A mobile robot's computer and control board are to be assembled on the bench and lowered into the chassis as one unit, on a carrier that stands on four rubber mounts. From the carrier's middle, the mounts are 15 mm across with M4 threads at x ±95, y ±69 mm; the computer, 0.75 kg and 94 mm wide, has its middle at x −67 and takes M4 screws from above at ±38, ±58 mm from there, and the board, 130 × 120 mm, has its middle at x 49 and stands on M3 standoffs at ±60, ±55 mm from there. The way down is 250 mm wide and 180 mm long, there are 15 mm free underneath, the space is dry, and the yearly need is 200.

This is a light load on four close supports, so a flat plate will do. I laser-cut it from 1.9 mm aluminium 5052-H32 sheet, without bends or coating, since the space is dry.

The plate is 232 mm wide. From the computer's outer edge, 114 mm left of the middle, to the board's, 114 mm right, 228 mm would do, but then the middles of the board's two outer standoffs would be 5 mm from the plate's edge. A pressed-in M3 standoff needs about 6 mm, or the edge bulges and the standoff can work loose. The 232 mm give it 7 mm, and pass the 250 mm opening with 9 mm on each side. Its 156 mm length carries the 15 mm mounts with 1.5 mm to spare at each end.

The computer's holes are 5.4 mm for pressed-in M4 nuts, and the board's are 4.2 mm for pressed-in M3 standoffs. Every screw then turns from above, and nobody has to hold a nut in the 15 mm gap. The four mount holes are plain 4.5 mm clearance holes, also screwed from above once the tray is down.

The part in FreeCAD (millimetres):

```python
"""Electronics tray."""

import FreeCAD as App
import Part
from FreeCAD import Vector

SHEET = 1.9
CLEAR = {2.5: 2.9, 3: 3.4, 4: 4.5, 5: 5.5, 6: 6.6}
CLINCH = {3: (4.2, 6.3, 1.5), 4: (5.4, 7.9, 2), 5: (6.4, 8.7, 2), 6: (8.7, 11, 4)}  # hole, body, height
TRAY_Y = -163
TRAY = (232, 156)  # 7 mm from the board's outer standoffs to the edge
TRAY_MOUNTS = [(x, TRAY_Y + y) for x in (-95, 95) for y in (-69, 69)]
COMPUTER_X = -67
COMPUTER_HOLES = [(x, y) for x in (-38, 38) for y in (-58, 58)]
CONTROLLER_X = 49
CONTROLLER = (130, 120)
BOARD_INSET = 5


def shifted(places, by):
    return [(x + by[0], y + by[1]) for x, y in places]


def board_holes(size):
    return [(i * (size[0] / 2 - BOARD_INSET), j * (size[1] / 2 - BOARD_INSET)) for i in (-1, 1) for j in (-1, 1)]


outline = TRAY
thickness = SHEET
holes = [(shifted(TRAY_MOUNTS, (0, -TRAY_Y)), CLEAR[4]), (shifted(COMPUTER_HOLES, (COMPUTER_X, 0)), CLINCH[4][0]), (shifted(board_holes(CONTROLLER), (CONTROLLER_X, 0)), CLINCH[3][0])]
corner = 6

part = Part.makeBox(outline[0], outline[1], thickness, Vector(-outline[0] / 2, -outline[1] / 2, 0))
part = part.makeFillet(corner, [e for e in part.Edges if e.BoundBox.ZLength > thickness / 2])
for places, d in holes:
    part = part.cut([Part.makeCylinder(d / 2, thickness + 2, Vector(x, y, -1)) for x, y in places])

result = part
Part.show(result)
```
